Above each front caster of a mobile robot sits a shelf for electronics. Left and right are to be the same part, turned round; 600 a year.

Datum: the shelf's centre; x and y in its plane.
- Supports: four spacers at (±45, ±45), each with an M5 thread below it.
- A servo drive: flange 112 × 34 mm centred at (0, 60), M4 screws at (±51, 60), 300 g.
- A computer, or on the other side a circuit board: 102 × 92 mm centred at (0, −20), M4 screws at (±45, 20) and (±45, −60), up to 550 g.
- The units, or the spacers under the circuit board, stand flat on the shelf. They are fitted from above, after it is in place.
- A motor ends at x −77; a post stands with its surface at y −107.

The units cover the shelf's own fixings: the drive's flange starts at y 43 and the screws sit at y 45. Their heads must therefore lie flush, which calls for sheet thick enough to countersink.

I use 6 mm aluminium. The M5 countersinks take about half of that, and the M4 threads get 6 mm of length, so the units need no loose nuts under a shelf that is already fitted. In steel the plate would weigh 0.9 kg instead of 0.3.

The plate is 114 × 160 mm with 6 mm corners. It carries both flanges whole, and ends 20 mm short of the motor and 27 mm short of the post. Laser cutting, tapping and countersinking make it, with no bend. Two more M4 threads lie on the middle line, at y 20 and −60.

The model, in OpenSCAD:

```openscad
// Tray.

$fn = 96;
eps = 0.01;

CLEAR_5 = 5.5;
SINK_5 = 11.2;  // ISO 10642 heads

function corners(x, y) = [[x, y], [-x, y], [-x, -y], [x, -y]];

function around(centres, pattern) = [for (c = centres, p = pattern) c + p];

TRAY_L = 114;
TRAY_W = 160;
TRAY_T = 6;
TRAY_R = 6;
TRAY_SCREWS = corners(45, 45);
DRIVE_Y = 60;
DRIVE_SCREWS = [[-51, 0], [51, 0]];
UNIT_Y = -20;
BAY_X = [-45, 0, 45];
BAY_SCREWS = [[0, -40], [0, 40]];
TRAY_TAPS = concat(
    around([[0, DRIVE_Y]], DRIVE_SCREWS),
    around([for (x = BAY_X) [x, UNIT_Y]], BAY_SCREWS)
);
TAP_R = 2;

module rounded_rectangle(x, y, r) {
    offset(r = r)
        square([x - 2 * r, y - 2 * r], center = true);
}

// Through hole with a 90 degree countersink in the top of a plate
module countersunk_hole(r, sink_r, t) {
    rotate_extrude()
        polygon([
            [0, -eps],
            [r, -eps],
            [r, t - (sink_r - r)],
            [sink_r + eps, t + eps],
            [0, t + eps]
        ]);
}

difference() {
    linear_extrude(TRAY_T)
        rounded_rectangle(TRAY_L, TRAY_W, TRAY_R);

    for (p = TRAY_TAPS)
        translate([p[0], p[1], -eps])
            cylinder(h = TRAY_T + 2 * eps, r = TAP_R);

    for (p = TRAY_SCREWS)
        translate(p)
            countersunk_hole(CLEAR_5 / 2, SINK_5 / 2, TRAY_T);
}
```
